- The large wheel of the first gear stage in a bedside drive that patients doze beside.
- Datum: a shoulder on the wheel's shaft; distances run from it toward the motor.
- Shaft: 8 mm, with a cross hole for a 2.5 mm spring pin, 14 mm long, at 3.5 mm.
- Motor pinion: brass, 18 teeth of module 0.5, from 6 to 14 mm, on an axis 23.5 mm away.
- Ratio: about 4.2:1.
- Turning screw heads of the next stage pass close by, up to 2 mm from the datum; a fixed plate stands at 17 mm. Beside the wheel, a sheet steel cover lies 20.4 mm from the shaft's axis.
- Load: 0.07 N m at the pinion at most. Speed: 3,000 rpm at the pinion, both ways, 10 hours a day.
- 200 a year.

Quiet running at motor speed decides the material. Acetal against brass damps the mesh and needs little grease. The load allows it: 0.07 N m on the pinion's 4.5 mm radius is 15.6 N, or about 12 MPa at the root of a 6 mm wide tooth.

The axis distance gives the count: 2 x 23.5 / 0.5 = 94 teeth in all, so 76 here and a ratio of 4.22. At 200 a year the wheel is turned from bar and hobbed.

Its teeth lie from 7 to 13 mm, 1 mm inside the pinion at each end. That keeps them 5 mm from the screw heads and 4 mm from the plate. Their tips, 19.5 mm from the axis, clear the cover by 0.9 mm. A 16 mm hub fills the distance back to the shoulder and takes the cross pin, whose hole is 9.5 mm from the toothed face. The pin drives the wheel, since a press fit in acetal would creep. It is shorter than the hub is wide, so its ends stay inside.

The part in FreeCAD (millimetres):

```python
"""First wheel. z = 0 is the toothed face, 13 mm from the datum; z runs back to the shoulder."""

import FreeCAD as App
import Part
from FreeCAD import Vector
from math import acos, cos, degrees, pi, radians, sin, tan

STAGE_1 = (0.5, 18, 76)
BACKLASH = 0.05
WHEEL_W = 6
WHEEL_HUB_D = 16
WHEEL_L = 13
WHEEL_SEAT = 8
WHEEL_PIN = 9.5
WHEEL_PIN_D = 2.5


def polar(r, angle):
    return Vector(r * cos(radians(angle)), r * sin(radians(angle)), 0)


def half_section(outside):
    """For a revolve about z: (radius, z) along the outside."""
    points = outside + [(0, outside[-1][1]), (0, outside[0][1])]
    corners = [Vector(r, 0, z) for r, z in points]
    return Part.Face(Part.makePolygon(corners + corners[:1]))


def gear_outline(module, teeth):
    """Involute teeth of 20 degrees, the first one on the x axis."""
    pitch = module * teeth / 2
    base, root, tip = pitch * cos(radians(20)), pitch - 1.25 * module, pitch + module
    involute = lambda r: tan(acos(base / r)) - acos(base / r)
    half = lambda r: degrees((pi * module / 2 - BACKLASH) / (2 * pitch) + involute(pitch) - involute(r))
    middle = (root + tip) / 2
    edges = []
    for k in range(teeth):
        a, step = 360 * k / teeth, 360 / teeth
        edges.append(Part.Arc(*[polar(r, a - half(r)) for r in (root, middle, tip)]).toShape())
        edges.append(Part.LineSegment(polar(tip, a - half(tip)), polar(tip, a + half(tip))).toShape())
        edges.append(Part.Arc(*[polar(r, a + half(r)) for r in (tip, middle, root)]).toShape())
        edges.append(Part.LineSegment(polar(root, a + half(root)), polar(root, a + step - half(root))).toShape())
    return Part.Face(Part.Wire(edges))


WHEEL = [(WHEEL_HUB_D / 2, WHEEL_W), (WHEEL_HUB_D / 2, WHEEL_L - 0.4), (WHEEL_HUB_D / 2 - 0.4, WHEEL_L)]

part = gear_outline(STAGE_1[0], STAGE_1[2]).extrude(Vector(0, 0, WHEEL_W))
hub = half_section(WHEEL).revolve(Vector(0, 0, 0), Vector(0, 0, 1), 360)
part = part.fuse(hub).removeSplitter()

seat = Part.makeCylinder(WHEEL_SEAT / 2, WHEEL_L + 2, Vector(0, 0, -1))
pin = Part.makeCylinder(WHEEL_PIN_D / 2, WHEEL_HUB_D + 2, Vector(-WHEEL_HUB_D / 2 - 1, 0, WHEEL_PIN), Vector(1, 0, 0))
part = part.cut(seat).cut(pin)

result = part
Part.show(result)
```
